- The raised top of an underwater pool robot. It holds two water outlets, a selector knob and a lifting loop.
- Datum: floor on the centre line, y rearward, z up, mm.
- It sits on a deck at z 223 at y 0, falling 7.3° rearward. The deck is open beneath it over x ±108, y −122 to 8, with corners of radius 42. Room: x ±125, y −153 to 30. Screws come from below at (±101, −116) and (±103, 3).
- Outlets: 73 across at (±66, −34), fitted from below, tops at z 250. Their ears meet the roof at z 231.5, with screws on a 45 radius.
- Knob: 47 across, at y −96, seat z 245, stem 8. It turns ±45° in five settings, held by a sprung 4 mm ball at radius 14. A 32 x 13 board below it, at y −110.5, reads its magnet and must stay dry.
- Loop: its 45 x 20 flange pushes up at z 246, y −58, with 230 N. The 17 x 10 loop passes through.
- Trapped air would float the robot.
- Sun and chlorine; 20,000 yearly.

Everything here enters along z, so a single ASA moulding with 2.5 mm walls can form the outlet collars, the knob's well and the loop's turret without slides.

The loop's flange bears on the lower edge of the turret, so the 230 N doesn't hang on its screws. Ribs 2 mm thick run from there to the collars. A beam across the roof at y −78.5 reaches down to z 234 and spreads the pull toward the side walls and the four screws.

Under the knob the floor stays whole above the switch board, and the magnet is read through it. The board lies in a pocket open below, which is closed with resin. The same floor carries the stem's bush, the pocket for ball and spring and an end stop. Five ticks beside the well mark the settings.

Ribs make pockets that hold air under water. Six 4 mm holes let it out: two ahead of the beam, two between the beam and the cross rib at y −34, and two behind that rib, at (±12, −30), one on each side of the centre rib. Without the last pair, about 15 cm³ stays caught between the collars and the rear wall and lifts with 0.15 N.

CAD program (CadQuery, mm):

```python
"""Roof."""

import math
import cadquery as cq

SIDES = (1, -1)  # left, right
UP = (0, 0, 1)
DOWN = (0, 0, -1)
DRAFT = 1
FINE_DRAFT = 0.6
WALL, COVER_WALL = 3, 2.5
RIB_R = 0.8
PILOT = {2.9: 2.3, 3.5: 2.8, 4.2: 3.3}  # by tapping screw
BOSS = {2.9: 6.4, 3.5: 7.2, 4.2: 8.6}
DECK_Z = 223
DECK_TILT = 7.3
DECK = cq.Plane((0, 0, DECK_Z), (1, 0, 0), (0, math.sin(math.radians(DECK_TILT)), math.cos(math.radians(DECK_TILT))))
DECK_NOSE = (0, -152, 680)
DECK_PLAN = ((124.5, -133, 10), (124.5, 180, 18))
ROOF_TOP, ROOF_CREST_Y, ROOF_LONG_R, ROOF_CROSS_R, ROOF_END, ROOF_LEANS, ROOF_EDGE = 257.5, -55, 265, 1500, 26, (30, 35, 40), 5
ROOF_SCREWS = [(s * x, y) for s in SIDES for x, y in ((101, -116), (103, 3))]
COLLAR_Z = 244
ROOF_LAND = 220
ROOF_VENTS, ROOF_VENT_D = [(s * x, y) for s in SIDES for x, y in ((33, -85), (20, -46), (12, -30))], 4  # the air must get out from between the roof's ribs, or the robot floats
POTTING = 3.5
KNOB_Y = -96
KNOB_Z = 245
KNOB_R = 23.5
STEM_D = 8
STEM_L = 10
DETENT_R = 14
DETENT_STEP = 22.5
DETENTS = 5
STOP_R = (16.3, 19.6)
STOP_ARC = 30
KNOB_SWING = DETENT_STEP * (DETENTS - 1) / 2
BALL_D = 4
BALL_Z = 2
SPRING_L = 11
SWITCH_BOARD, SWITCH_BOARD_Y, SWITCH_BOARD_Z = (32, 13, 4), -14.5, -4.5  # from the knob's seat
EYE_Y = -58
EYE_R = 8.5
EYE_W = 10
TURRET_R = 12
TURRET_Z = 271
EYE_SEAT_Z = 246
EYE_SCREW_X = 18
ROOF_BEAM_Y = -78.5
ROOF_BEAM_Z = 234
PUMP_X = 66
PUMP_Y = -34
RING_Z = 175
RING_H = 50.5
GASKET_SQUEEZED = 3.5
OUTLET_Z = RING_Z + RING_H + GASKET_SQUEEZED
OUTLET_D = 73
OUTLET_EAR_R = 45
OUTLET_TURN = -38
BOARD_T = 1.6


def slope(degrees):
    return math.tan(math.radians(degrees))


def polar(radius, degrees, centre=(0, 0)):
    return centre[0] + radius * math.cos(math.radians(degrees)), centre[1] + radius * math.sin(math.radians(degrees))


def level(z):
    return cq.Plane.XY(origin=(0, 0, z))


def rect(width, length, radius=0, at=(0, 0)):
    return [(at[0] + i * width / 2, at[1] + j * length / 2, radius) for i, j in ((1, -1), (1, 1), (-1, 1), (-1, -1))]


def both(half):
    return [*half, *[(-p[0], *p[1:]) for p in reversed(half)]]


def inset(corners, steps):
    """Moves each edge of an anticlockwise outline inward, by one step or by a step of its own."""
    steps = steps if isinstance(steps, (list, tuple)) else [steps] * len(corners)
    moved = []
    for k, p in enumerate(corners):
        before, here, after = (cq.Vector(q[0], q[1], 0) for q in (corners[k - 1], p, corners[(k + 1) % len(corners)]))
        a, b = (here - before).normalized(), (after - here).normalized()
        turn = a.cross(b).z
        q = here + (b * steps[k - 1] - a * steps[k]) * (1 / turn)
        radius = p[2] if len(p) > 2 else 0
        moved.append((q.x, q.y, radius and max(radius - math.copysign(1, turn) * min(steps[k - 1], steps[k]), 0.3)))
    return moved


def outline(corners, plane, height=0):
    """A wire through corners (u, v) or (u, v, radius), at a height over the plane."""
    runs = []
    for k, p in enumerate(corners):
        before, here, after = (cq.Vector(q[0], q[1], height) for q in (corners[k - 1], p, corners[(k + 1) % len(corners)]))
        a, b, radius = (before - here).normalized(), (after - here).normalized(), p[2] if len(p) > 2 else 0
        half = a.getAngle(b) / 2
        reach = radius / math.tan(half)
        runs.append((here + a * reach, here + (a + b).normalized() * (radius / math.sin(half) - radius), here + b * reach) if radius else (here,))
    edges = []
    for run, following in zip(runs, runs[1:] + runs[:1]):
        edges += [cq.Edge.makeThreePointArc(*run)] if len(run) > 1 else []
        edges.append(cq.Edge.makeLine(run[-1], following[0]))
    return cq.Wire.assembleEdges(edges).moved(cq.Location(plane))


def tapered(corners, plane, height, draft=DRAFT):
    """An outline raised from its plane, narrowing by the draft."""
    return cq.Solid.makeLoft([outline(corners, plane), outline(inset(corners, abs(height) * slope(draft)), plane, height)], True)


def joined(solids):
    return cq.Workplane().union(cq.Workplane().newObject(solids))


def rounded(solid, radius, face="<Z"):
    """A solid with the edges of one face rounded."""
    return cq.Workplane(obj=solid).faces(face).edges().fillet(radius)


def blended(room, radius, features):
    """A hollow less what stands in it, with the roots of those features rounded."""
    left = room.cut(features, clean=False).val()
    roots = cq.Compound.makeCompound(left.Edges()).cut(*room.edges().vals(), *features.edges().vals())
    return cq.Workplane(obj=left.fillet(radius, roots.Edges()))


def post(at, diameter, length, way=UP, draft=FINE_DRAFT):
    """A round boss or core pin of that diameter at its start, narrowing along its way."""
    at, way = cq.Vector(*at), cq.Vector(*way)
    if draft:
        return cq.Solid.makeCone(diameter / 2, diameter / 2 - length * slope(draft), length, at, way)
    return cq.Solid.makeCylinder(diameter / 2, length, at, way)


def pilot(at, screw, length, way=UP):
    """The cored hole of a tapping screw."""
    return post(at, PILOT[screw] + 0.1, length, way)


def rib(start, end, z, height, thickness):
    """A rib between two points of the plan, thickest at z."""
    run = cq.Vector(*end) - cq.Vector(*start)
    middle = (cq.Vector(*start) + cq.Vector(*end)) * 0.5 + cq.Vector(0, 0, z)
    return tapered(rect(run.Length, thickness), cq.Plane(middle, run, UP), height, FINE_DRAFT)


def deck_height(y):
    return DECK_Z - y * slope(DECK_TILT)


def roof_crown(depth):
    """All that lies under the roof's doubly curved top, less a depth."""
    sections = []
    for x in (-150, 0, 150):
        arc = [polar(ROOF_LONG_R - depth, 90 + turn, (ROOF_CREST_Y, ROOF_TOP - ROOF_LONG_R - x**2 / (2 * ROOF_CROSS_R))) for turn in (-28, 0, 28)]
        sections.append(
            cq.Workplane("YZ", origin=(x, 0, 0))
            .moveTo(*arc[0])
            .threePointArc(arc[1], arc[2])
            .lineTo(arc[2][0], 170)
            .lineTo(arc[0][0], 170)
            .close()
            .val()
        )
    return cq.Workplane(obj=cq.Solid.makeLoft(sections))


def roof_body(depth=0.0):
    """The roof hump as one solid, less a depth. It reaches below the deck."""
    front, side, rear = ROOF_LEANS
    leans, below = [front, side, rear, side, front], 12
    plan = [DECK_NOSE, *both([DECK_PLAN[0], (DECK_PLAN[1][0], ROOF_END, 24)])]

    def at(h):
        steps = [0.3 + depth / math.cos(math.radians(a)) + h * slope(a) for a in leans]
        return [(*p[:2], q[2] * (1 - h / 130) - depth) for p, q in zip(inset(plan, steps), plan)]

    hump = cq.Solid.makeLoft([outline(at(h), DECK, h) for h in (-below, 34)], True)
    return cq.Workplane(obj=hump).intersect(roof_crown(depth)).faces(">Z").edges().fillet(ROOF_EDGE - depth)


def switch_pocket(grow=0.0):
    return inset(rect(*SWITCH_BOARD, (0, KNOB_Y + SWITCH_BOARD_Y)), -grow)


def outlet_screws():
    return [polar(OUTLET_EAR_R, turn, (s * PUMP_X, PUMP_Y)) for s in SIDES for turn in (OUTLET_TURN * s, 180 + OUTLET_TURN * s)]


seat, floor, turret_foot = (0, KNOB_Y, KNOB_Z), KNOB_Z - COVER_WALL, ROOF_TOP - 1.5
spring, stop = polar(DETENT_R, 90, seat), [polar(STOP_R[k], s * STOP_ARC / 2, seat) for k, s in ((0, -1), (1, -1), (1, 1), (0, 1))]
bosses = [(x, y, OUTLET_Z + COVER_WALL) for x, y in outlet_screws()] + [(s * EYE_SCREW_X, EYE_Y, EYE_SEAT_Z) for s in SIDES] + [(x, y, deck_height(y) - 1) for x, y in ROOF_SCREWS]
fittings = joined(
    [post(at, BOSS[2.9], 26, draft=-FINE_DRAFT) for at in bosses]
    + [post((s * PUMP_X, PUMP_Y, COLLAR_Z), OUTLET_D + 4.6, 20, draft=-DRAFT) for s in SIDES]
    + [post((0, KNOB_Y, floor), 2 * (KNOB_R + 0.8 + WALL), 20, draft=-DRAFT)]
    + [post((0, EYE_Y, EYE_SEAT_Z), 2 * (TURRET_R + 0.8), 14, draft=-FINE_DRAFT)]
)
# The eye's flange bears on the turret's wall, and ribs take its pull to the collars and the side walls
ribs = joined(
    [rib(*ends, ROOF_TOP, EYE_SEAT_Z + 0.3 - ROOF_TOP, 2) for ends in [((0, EYE_Y + TURRET_R - 1), (0, 12)), *[((s * 20, EYE_Y), (s * 36, EYE_Y)) for s in SIDES]]]
    + [rib((-half, y), (half, y), ROOF_TOP, z - ROOF_TOP, 2) for half, y, z in ((29, PUMP_Y, COLLAR_Z), (122, ROOF_BEAM_Y, ROOF_BEAM_Z))]
)
room = roof_body(COVER_WALL)
roof = (
    roof_body()
    .intersect(cq.Workplane(DECK).rect(500, 500).extrude(100))
    .intersect(cq.Workplane(level(ROOF_LAND)).rect(500, 500).extrude(100))
    .cut(blended(room, RIB_R, fittings).cut(ribs, clean=False))
    .cut(joined([pilot(at, 2.9, 26) for at in bosses]).intersect(room))
)

turret = post((0, EYE_Y, turret_foot), 2 * (TURRET_R + 0.8), TURRET_Z - turret_foot, draft=math.degrees(math.atan(0.8 / (TURRET_Z - turret_foot))))
roof = (
    roof.union(rounded(turret, 2, ">Z"))
    .cut(cq.Workplane(obj=post((0, EYE_Y, TURRET_Z - COVER_WALL), 2 * (TURRET_R - 2), TURRET_Z - EYE_SEAT_Z, DOWN, -2.5)))
    .cut(cq.Workplane(obj=tapered(rect(EYE_W + 0.6, 2 * EYE_R + 0.2, 0.4, (0, EYE_Y)), level(TURRET_Z - COVER_WALL), 5, 0)))
    .cut(joined([post((s * PUMP_X, PUMP_Y, COLLAR_Z - 1), OUTLET_D + 0.3, 20, draft=-DRAFT) for s in SIDES]))
    .cut(rounded(post(seat, 2 * (KNOB_R + 0.8), 20, draft=-DRAFT), RIB_R))
)

dial = [cq.Plane((*polar(KNOB_R + 5, turn, seat), KNOB_Z), (*polar(1, turn), 0), UP) for turn in (k * DETENT_STEP - KNOB_SWING - 90 for k in range(DETENTS))]
roof = roof.cut(joined([tapered(rect(4, 1.2), plane, 12, -DRAFT) for plane in dial]).cut(roof_crown(0.4)))  # a tick for each setting
roof = roof.cut(joined([post((x, y, COLLAR_Z), ROOF_VENT_D, ROOF_TOP - COLLAR_Z, draft=0) for x, y in ROOF_VENTS]))  # air vents

# Bush, end stop, detent pocket and switch pocket of the knob
roof = (
    roof.union(joined([post((0, KNOB_Y, floor), STEM_D + 5, STEM_L - COVER_WALL, DOWN), post(seat, STEM_D + 4, 1.5), tapered(stop, level(KNOB_Z), 6, FINE_DRAFT)]))
    .union(joined([post((*spring, floor), BALL_D + 4.4, SPRING_L - 0.5, DOWN), post((*spring, KNOB_Z), BALL_D + 4, 2.5)]))
    .union(cq.Workplane(obj=tapered(switch_pocket(2), level(floor), SWITCH_BOARD_Z - BOARD_T - POTTING + COVER_WALL, FINE_DRAFT)))
    .cut(cq.Workplane(obj=tapered(switch_pocket(0.15), level(KNOB_Z + SWITCH_BOARD_Z), -10, -FINE_DRAFT)))
    .cut(cq.Workplane(obj=tapered(switch_pocket(-0.6), level(floor), -3, -FINE_DRAFT)))
    .cut(joined([post((0, KNOB_Y, KNOB_Z + 2), STEM_D + 0.45, 15, DOWN), post((*spring, KNOB_Z + BALL_Z - BALL_D / 2 - SPRING_L), BALL_D - 0.13, 20, draft=-FINE_DRAFT)]))
)

result = roof
```
